Design the centre plate of a 50 g indoor quadcopter; everything else is fixed to it. Datum: its centre, x sideways, y to the rear.

- Four arms on the 45 degree diagonals, 8 mm wide and 1.6 mm thick, flush with the plate on both faces. Their shoulders stand 28.3 mm out. Each has a tongue 4 wide and 5.5 long with 0.7 corners, and 0.7 fillets at its root.
- Two wooden strips, 8 mm wide, glued underneath along the diagonals with their grain lengthwise.
- Two 2 mm dowels, glued, at (±5.66, 5.66).
- Four posts, 5.5 across flats, at (±26.5, ±9.5), held by M3 screws from below.
- Above, a 45 mm square board on foam; below, 16 x 12 mm battery pads at (±20.5, 0).

Propeller discs come to 34.7 mm out on the diagonals. Each motor lifts 0.34 N, 62.2 mm out. Room humidity varies. Quantity: 25 a year.

The strips underneath hold their length while a solid board would swell across its grain, and the frame would curl. So the plate is plywood, 1.6 mm thick to lie flush with the arms.

The outline is 59 x 45 mm with 12 mm cut corners. That puts each cut edge 28.3 mm from the centre, square to its arm, and 6.4 mm clear of the propeller. At least 1.2 mm of wood remains outside the 3.2 mm screw holes.

Each notch is 4.2 wide and 5.7 deep, which gives the tongue 0.2 mm for glue. Its inside corners have the router bit's 0.7 mm radius. The mouth is rounded to 0.9 mm so that the arm's root fillets don't hold the joint open. 

Two motors on one side bend the middle: 2 x 0.34 x 44 / (45 x 1.6²/6) = 1.6 MPa. Holes and outline are routed in one set-up, so the four notches stay square to each other.

CAD program (FreeCAD, mm):

```python
"""Plate. Centre plate: four notches for the arms' tongues, holes for the posts and the dowels."""

import math
import FreeCAD as App
import Part
from FreeCAD import Vector

STICK_T = 1.6
CORNER_R = 0.7  # the router bit rounds the inside corners
GLUE_GAP = 0.2  # play of tongues, tenons and laps
ARM_ANGLES = (225, 135, 45, 315)
DECK_L = 59
DECK_W = 45
DECK_CORNER = 12
ROOT_R = (DECK_L / 2 + DECK_W / 2 - DECK_CORNER) / math.sqrt(2)  # centre to a cut corner
DECK_R = 1  # the corners are sanded round
POST_X = 26.5
POST_Y = 9.5
SCREW_HOLE = 3.2  # clearance for M3
DOWEL_R = 8  # from the craft's centre, along the rear arms
DOWEL_HOLE = 2.05  # glued in the wood
TONGUE_W = 4
TONGUE_L = 5.5


def on_arm(angle, r, z, side=0):
    """The point r from the centre along an arm, and side to its left."""
    a = math.radians(angle)
    return (r * math.cos(a) - side * math.sin(a), r * math.sin(a) + side * math.cos(a), z)


def octagon(length, width, corner):
    x, y = length / 2, width / 2
    points = [
        (x, y - corner), (x - corner, y), (corner - x, y), (-x, y - corner),
        (-x, corner - y), (corner - x, -y), (x - corner, -y), (x, corner - y),
    ]
    points = [Vector(px, py, 0) for px, py in points]
    return Part.Face(Part.makePolygon(points + points[:1]))


def upright_edges(shape):
    """The edges of a flat part that run through its thickness."""
    return [e for e in shape.Edges if e.BoundBox.ZLength > STICK_T / 2]


POSTS = [(x * POST_X, y * POST_Y) for x, y in ((-1, -1), (-1, 1), (1, 1), (1, -1))]
DOWELS = [on_arm(angle, DOWEL_R, 0)[:2] for angle in ARM_ANGLES[1:3]]


def deck():
    blank = octagon(DECK_L, DECK_W, DECK_CORNER).extrude(Vector(0, 0, STICK_T))
    return blank.makeFillet(DECK_R, upright_edges(blank))


notch_w, notch_l = TONGUE_W + GLUE_GAP, TONGUE_L + GLUE_GAP
notch = Part.makeBox(2 * notch_l, notch_w, STICK_T, Vector(ROOT_R - notch_l, -notch_w / 2, 0))
notch = notch.makeFillet(CORNER_R, upright_edges(notch))

plate = deck()
for angle in ARM_ANGLES:
    plate = plate.cut(notch.rotated(Vector(0, 0, 0), Vector(0, 0, 1), angle))

# round the corners of the notches' mouths
mouths = [
    Vector(*on_arm(angle, ROOT_R, STICK_T / 2, side))
    for angle in ARM_ANGLES
    for side in (-notch_w / 2, notch_w / 2)
]
mouth_edges = [
    e for e in upright_edges(plate)
    if any(e.CenterOfMass.distanceToPoint(p) < 0.01 for p in mouths)
]
plate = plate.makeFillet(CORNER_R + GLUE_GAP, mouth_edges)

for places, diameter in ((POSTS, SCREW_HOLE), (DOWELS, DOWEL_HOLE)):
    for x, y in places:
        plate = plate.cut(Part.makeCylinder(diameter / 2, STICK_T, Vector(x, y, 0)))

result = plate
Part.show(result)
```
